300,000 a year are needed of the nozzle through which a gas regulator meters its gas. Two valves close on it: a rubber pad from above and a sprung needle from below. Heights are from the top of the zinc block that holds it.

- Block: a 7.0 mm bore, 10 mm deep.
- Pad: 5.4 mm across, flat, closing at +2.5 mm.
- Needle: a 1.8 mm tip reaches up through the nozzle. A conical rubber seal, 3.9 mm across, shuts against an edge at height 0.
- The needle's body is 5.3 mm over its corners. It needs guiding between −8.4 and −2.3 mm, and gas flows up past it.
- Flow: 1.5 kg/h of propane from 0.3 bar, which takes 1.7 mm² beside the needle.
- A fault can put 16 bar underneath; the nozzle must neither leak round its outside nor lift.
- −20 to +50 °C.

Both valves need clean, concentric edges, so the seat is turned from brass bar, with its lip finished in a second chucking.

The orifice is 3 mm. Less the 1.8 mm needle, that leaves 4.5 mm², well over the 1.7 mm² needed. At the top it ends in a flat lip only 0.35 mm wide, so a small force seals the pad. At the bottom it opens square into a 5.5 mm room, and that edge is the needle's seat.

The room runs down to −8.5 mm and guides the needle's corners with 0.2 mm of play. A chamfer at its mouth leads the needle in.

The shank is 7.04 mm, a 0.04 mm press fit, and a 7.6 mm collar sets the height. 16 bar on the 7 mm bore pushes up with 62 N; the press fit must be tested for that.

The part in CadQuery (millimetres):

```python
"""Seat."""

from math import radians, tan
import cadquery as cq

PIVOT_Z = 62.5
LEVER_T = 3
ORIFICE_D = 3
BLOCK_TOP = 57
SEAT_D = 7.04
SEAT_L = 8.5
SEAT_ROOM = 5.5
SEAT_LEAD = 0.3
SEAT_COLLAR = 7.6
PAD_T = 1.5
SEAT_H = PIVOT_Z - LEVER_T / 2 - PAD_T - BLOCK_TOP

SEAT_MOUTH = [(SEAT_ROOM / 2, SEAT_LEAD / tan(radians(30)) - SEAT_L), (SEAT_ROOM / 2 + SEAT_LEAD, -SEAT_L)]
SEAT_SHANK = [(SEAT_D / 2 - 0.15, -SEAT_L), (SEAT_D / 2, 0.6 - SEAT_L), (SEAT_D / 2, 0), (SEAT_COLLAR / 2, 0), (SEAT_COLLAR / 2, 1)]
SEAT_NOZZLE = [(SEAT_ROOM / 2, 1), (ORIFICE_D / 2 + 0.35, SEAT_H)]

seat = (
    cq.Workplane("XZ")
    .polyline([*SEAT_MOUTH, *SEAT_SHANK, *SEAT_NOZZLE, (ORIFICE_D / 2, SEAT_H), (ORIFICE_D / 2, 0), (SEAT_ROOM / 2, 0)])
    .close()
    .revolve(360, (0, 0, 0), (0, 1, 0))
)

result = seat
```
